- What it does: holds three live contact blades in one plane, insulated from each other, and fixes them to a relay's armature.
- Datum: the blades' common rear face, at the bar's middle.
- Blades: phosphor bronze, 3.2 x 0.2 mm, 6.6 apart, upright, each with a 1.1 mm hole at the datum's height. They bend forward from 2.9 above it. Their contacts are 13.6 below, and each must press with 0.1 N or more when pushed forward by 0.28 mm.
- Behind: an insulating plate 0.8 thick, its front face 0.85 behind the datum, then 1.2 mm of armature. Both have 2.1 mm holes, 3.3 either side.
- Keep 2.5 mm along surfaces from blade to armature, at 250 V.
- Cover walls: 9.1 either side.
- Annual need: 500,000.

Moulding the bar round the blades sets all three in one plane and saves every fastener between them. Flame-retardant PBT with 30% glass runs through each blade's 1.1 mm hole and locks it.

The bar is 4 mm high, so a blade is free from 2 mm below the datum: 13.6 – 2 = 11.6 mm. Its stiffness is then 0.45 N/mm, and 0.28 mm gives 0.13 N. The upper edge stays 0.9 mm short of the bend.

At 17.2 mm long, the bar covers the outer blades' edges by 0.4 mm and clears each cover wall by 0.5. Between blades there are 3.4 mm of plastic.

Two 2.0 mm studs pass through plate and armature and are heat-staked to 3.2 mm heads. With 0.85 mm of plastic behind the blades, the way along the joint and through a stud's hole to the armature is more than 0.85 + 0.95 + 0.8 = 2.6 mm.

CAD program (CadQuery, mm):

```python
"""Crossbar. Moulded round the three blades, which lie on z = 0; its two studs pass through carrier and armature and are heat-staked behind them.
With both staked and pockets False it is the room of its mould."""

import cadquery as cq

FIT = 0.1
PIN_T = 0.5
POLE_PITCH = 6.6
BREAK_X = 9.6
MAKE_X = BREAK_X - 4.1
POLES = (POLE_PITCH, 0, -POLE_PITCH)
FIXED_H, MOVING_H = 0.85, 0.6
BLADE_W, BLADE_T = 3.2, 0.2
ANCHOR_D = 1.1  # the crossbar's plastic runs through this hole
OVERTRAVEL = 0.25  # the magnet's pole face, ground a little low, adds 0.03; together they bend each blade for 0.13 N on its make contact
HINGE_X = 4.1
ARMATURE_T = 1.2
BAR_L, BAR_W, BAR_T = 17.2, 4, 2.4  # its ends stay clear of the cover's drafted walls
CARRIER_T = 0.8
HORN_W, HORN_H, HORN_R = 1.1, 3.6, 0.4
DIMPLE_D = 2.4
BLADE_SEAT = MAKE_X + PIN_T / 2 + FIXED_H + MOVING_H - OVERTRAVEL - HINGE_X
STUD_D, STUD_HEAD_D, STUD_HEAD_H = 2, 3.2, 0.6
STUDS = (POLE_PITCH / 2, -POLE_PITCH / 2)

staked = True
pockets = True

saddle = (
    cq.Workplane("XZ")
    .center(0, BAR_T + HORN_H)
    .rect(BAR_L - 2 * HORN_W, 2 * HORN_H)
    .extrude(BAR_W, both=True)
    .edges("|Y")
    .fillet(HORN_H - BAR_T - FIT)
)
bar = (
    cq.Workplane("XY")
    .rect(BAR_L, BAR_W)
    .extrude(HORN_H, taper=1)
    .cut(saddle)
    .faces(">Z")
    .edges("|Y")
    .fillet(HORN_R)
)

base = cq.Workplane("XY").rect(BAR_L, BAR_W).extrude(-(BLADE_SEAT - ARMATURE_T - CARRIER_T))
dimple = cq.Workplane("XY", origin=(0, 0, BAR_T)).circle(DIMPLE_D / 2).extrude(0.3, both=True)
bar = bar.union(base).cut(dimple)

head_d = STUD_HEAD_D if staked else STUD_D
stud_plane = cq.Workplane("XY", origin=(0, 0, -BLADE_SEAT)).pushPoints([(side, 0) for side in STUDS])
studs = stud_plane.circle(STUD_D / 2).extrude(ARMATURE_T + CARRIER_T)
heads = (
    cq.Workplane("XY", origin=(0, 0, -BLADE_SEAT))
    .pushPoints([(side, 0) for side in STUDS])
    .circle(head_d / 2)
    .extrude(-STUD_HEAD_H * (STUD_HEAD_D / head_d) ** 2)
)
bar = bar.union(studs).union(heads)

if pockets:
    poles = [(side, 0) for side in POLES]
    blades = (
        cq.Workplane("XY")
        .pushPoints(poles)
        .rect(BLADE_W, 2 * BAR_W)
        .pushPoints(poles)
        .circle(ANCHOR_D / 2)
        .extrude(BLADE_T)
    )
    bar = bar.cut(blades)

result = bar
```
